This plate is the upper layer of a frog robot's foot, and a sole of the same outline is taped 1 mm below it. Datum: x = 0 on the foot's middle, y to the rear from the hip axis. The left foot is described; the right one mirrors it.
- The ankle axis runs fore and aft at x = -5.4, and the other foot's is 54 mm further inward (-x).
- Standing on one foot, the robot's 3.6 N may fall 12 mm inward of the ankle axis.
- To tip the robot, the foot pushes with its outer edge, which must reach at least 30.2 mm outward of that axis.
- A servo bracket 3 mm thick stands at y = -13, with 9 mm tabs at x = ±13 and an M3 screw at x = 0.
- A bearing bracket 3 mm thick stands at y = 18.4, with 4.5 mm tabs 8.25 mm either side of an M3 screw at x = -5.4.
- It should look like a frog's foot. 4,000 a year.

Balance sets the width and the frog sets the shape. The outer toes reach 25.3 mm from the foot's middle, which is 30.7 mm outward of the ankle axis and enough for the push. On the inner side, the edge abreast of the hip axis is 15.6 mm from the ankle axis, so the weight at 12 mm stays 3.6 mm inside. The two feet still stand 14 mm apart when they point straight ahead.

Four round toes with webs between them, sides that taper by 2.4° and a round heel make a foot 85 mm long. Such an outline needs no tool on a laser, so the plate is cut from 3 mm acrylic in one pass, with no later work.

The brackets' slots have 0.25 mm of play in both directions, and each pair has a 3.2 mm screw hole between. The rear set is off-centre, to follow the ankle axis. The outline itself is symmetrical. A plate turned over serves the other foot.

The model, in FreeCAD:

```python
"""Foot plate. The left foot's plate; turned over, it is the right one's."""

from math import cos, radians, sin
import FreeCAD as App
import Part
from FreeCAD import Vector

SHEET = 3  # cast sheet; each lot is measured, and the slots follow it
TAB_PLAY = 0.25
M3_HOLE = 3.2
BEARING_W = 4
FLANGE_W = 0.9
SHIM_W = 0.5
SERVO_OFFSET = 5.4  # from the shaft to the middle of the case
HORN_BACK = 12  # from the servo bracket's rear face forward to the servo's arm, which the leg is screwed to
TOE_D, TOE_Y, TOE_X = 7.2, -45.5, (7, 21.7)
WEB_X, WEB_Y, WEB_R, TOE_NECK, TOE_BLEND = 13.7, -32, 1.2, 2, 3
HEEL_R, HEEL_Y, FOOT_TAPER = 20.3, 16, 2.4
UPRIGHT_W = 35
UPRIGHT_TAB = 9
LEG_W = 21
LEG_TAB = 4.5
LEG_SPAN = 47
UPRIGHT_BACK = HORN_BACK - LEG_SPAN / 2
BEARING_FRONT = LEG_SPAN / 2 - SHEET - SHIM_W - BEARING_W
PIVOT_BACK = BEARING_FRONT + FLANGE_W + SHEET
FOOT_SCREWS = [(0, UPRIGHT_BACK - SHEET / 2), (-SERVO_OFFSET, PIVOT_BACK - SHEET / 2)]


def pair(x, y):
    return [(-x, y), (x, y)]


def upright_edges(shape, low, high):
    """The edges through the sheet's thickness that stand between two y values."""
    return [e for e in shape.Edges
            if abs(e.CenterOfMass.z - SHEET / 2) < 0.01 and low < e.CenterOfMass.y < high]


def foot_blank():
    """Four round toes with webs between them, straight sides and a round heel."""
    taper = radians(FOOT_TAPER)
    heel = (HEEL_R * cos(taper), HEEL_Y + HEEL_R * sin(taper))
    side = (heel[0] + (heel[1] - TOE_Y) * sin(taper) / cos(taper), TOE_Y)
    half = [heel, side, (TOE_X[1] - TOE_NECK, TOE_Y), (WEB_X, WEB_Y), (TOE_X[0] + TOE_NECK, TOE_Y), (TOE_X[0] - TOE_NECK, TOE_Y)]
    points = [Vector(x, y, 0) for x, y in half + [(0, WEB_Y)] + [(-x, y) for x, y in reversed(half)]]
    sides = Part.makePolygon(points)
    heel_arc = Part.Arc(points[-1], Vector(0, HEEL_Y + HEEL_R, 0), points[0]).toShape()
    sole = Part.Face(Part.Wire(sides.Edges + [heel_arc])).extrude(Vector(0, 0, SHEET))

    toes = []
    for x, y in pair(TOE_X[0], TOE_Y) + pair(TOE_X[1], TOE_Y):
        toe = Part.makeCylinder(TOE_D / 2, SHEET)
        toe.rotate(Vector(0, 0, 0), Vector(0, 0, 1), 90)  # the seam lies inside the sole
        toe.translate(Vector(x, y, 0))
        toes.append(toe)
    blank = sole.multiFuse(toes).removeSplitter()

    blank = blank.makeFillet(TOE_BLEND, upright_edges(blank, TOE_Y + 1, WEB_Y - 1))
    return blank.makeFillet(WEB_R, upright_edges(blank, WEB_Y - 0.01, WEB_Y + 0.01))


plate = foot_blank()
for (x, y), width, tab in zip(FOOT_SCREWS, (UPRIGHT_W, LEG_W), (UPRIGHT_TAB, LEG_TAB)):
    plate = plate.cut(Part.makeCylinder(M3_HOLE / 2, SHEET + 2, Vector(x, y, -1)))
    slot_l, slot_w = tab + TAB_PLAY, SHEET + TAB_PLAY
    for dx, dy in pair((width - tab) / 2, 0):
        corner = Vector(x + dx - slot_l / 2, y + dy - slot_w / 2, -1)
        plate = plate.cut(Part.makeBox(slot_l, slot_w, SHEET + 2, corner))

result = plate
Part.show(result)
```
